A toggle inside the moving handle of locking pliers snaps past centre and stays there. This lever is what it comes to rest on, and what the user presses to free it.

Datum: the lever's 3 mm pin, fixed in both walls of the handle, x rearward. The walls are 8.8 mm apart. When the tool locks, a rounded hump on the toggle's link lands on the lever 17 mm in front of the pin, with about 75 N. The link is 5 mm thick and may sit 0.15 mm to either side. The handle's floor lies 5.5 mm below the pin there.

To release, the user presses about 60 mm behind the pin with up to 80 N, and the hump must rise by at least 4 mm. The lever has to move freely in damp, oily conditions. 50,000 a year.

Pressing 60 mm behind the pin gives 80 × 60 / 17 = 280 N under the hump. Lifting it 4 mm takes 14 degrees; the lever swings about 16, which gives 4.6 mm.

It is a shallow channel of 1.5 mm C45 sheet, blanked, pierced, formed, tumbled and hardened. The channel makes a long, thin lever stiff, and its two sides give the pin two bearings. It is 8.4 mm wide at the pin, 0.2 mm clear of each wall, and its holes are 3.5 mm, so it swings freely.

At the nose the sides are cut down to two low, level rims, about 3.9 mm apart inside. The 5 mm link overlaps each by 0.55 mm. Link and lever together can stray by 0.35 mm, which leaves 0.2 mm. Tumbling rounds the rims' inner edges too, but takes only about 0.16 mm of their width, since the sides lean there. So the hump always lands on both. In the locked position the nose's back lies on the handle's floor, and the load passes straight through.

The tail widens to 10.1 mm for the fingers. They press on the channel's open side, on its two cut edges, which blanking leaves sharp. Tumbling, between forming and hardening, rounds these and all other edges to about 0.3 mm. The program draws them square, with a note.

The part in CadQuery (millimetres):

```python
"""Release lever."""

import cadquery as cq

SHEET = 1.5  # both handles and the release lever
PIN_HOLE = 3.5
LEVER_BACK = [(-26, -1.85, 3.75), (-17, -2.95, 3.75), (-1, -5.4, 4.2), (13, -6.6, 4.2), (26, -6.8, 4.2), (38, -6.1, 4.2), (49, -5.2, 5.2), (59, -5.2, 5.2), (68, -6, 4.8)]
LEVER_SIDE = [(-21.5, -10, 0), (65.5, -10, 0), (65.5, -5, 0), (63, -3.2, 4), (51, -1.3, 20), (40, -2.3, 30), (23, -2.3, 20), (3, 4.5, 5), (-4, 4.5, 5),
              (-12, -1.05, 5), (-21.5, 0.3, 0.5)]
FIXED_GRIP = [(12, -8.5, 25.2, 9.7, 2, 9.7), (30, -7.3, 25.3, 9.8, 2, 9.8), (50, -5.6, 24, 9.8, 2, 9.8), (70, -3.6, 23.3, 9.7, 3, 9.7), (88, -1.5, 23.4, 9.6, 4.5, 9.6),
              (105, -0.3, 24.1, 9.6, 5.5, 9.6), (120, 0.5, 24.7, 9.6, 6, 9.6)]
MID = max(row[3] for row in FIXED_GRIP)  # half the width of the whole tool, so that cuts go right through; the lever's middle plane is z = 0


def outline(corners):
    points = [c[:2] for c in corners]
    sketch = cq.Sketch().polygon(points + points[:1])
    for x, y, radius in corners:
        if radius:
            sketch = sketch.reset().vertices(cq.selectors.NearestToPointSelector((x, y, 0))).fillet(radius)
    return sketch.reset()


def through(corners, width=4 * MID):
    """An outline, carried across the middle plane; through the whole tool, if no width is given."""
    return cq.Workplane("XY").placeSketch(outline(corners)).extrude(width / 2, both=True)


def channel(rows, wall=0, depth=22):
    """The solid inside a round-backed channel, wall in from its outside; it opens toward y."""
    back = cq.Edge.makeSpline([cq.Vector(*row) for row in rows])
    sections = []
    for k in range(31):
        x, y, half = back.positionAt(k / 30).toTuple()
        dx, dy, _ = back.tangentAt(k / 30).toTuple()
        r = half - wall
        sections.append(
            cq.Workplane(cq.Plane(origin=(x, y, 0), xDir=(-dy, dx, 0), normal=(dx, dy, 0)))
            .moveTo(half, -r)
            .threePointArc((half - r, 0), (half, r))
            .lineTo(half + depth, r)
            .lineTo(half + depth, -r)
            .close()
            .val()
        )
    return cq.Workplane(obj=cq.Solid.makeLoft(sections))


def pressing(rows, corners, **how):
    return channel(rows, **how).intersect(through(corners)).cut(channel(rows, SHEET, **how))


# All edges are drawn square; tumbling before hardening rounds them to about 0.3
lever = pressing(LEVER_BACK, LEVER_SIDE, depth=10)
lever = lever.cut(cq.Workplane("XY").circle(PIN_HOLE / 2).extrude(MID, both=True))

result = lever
```
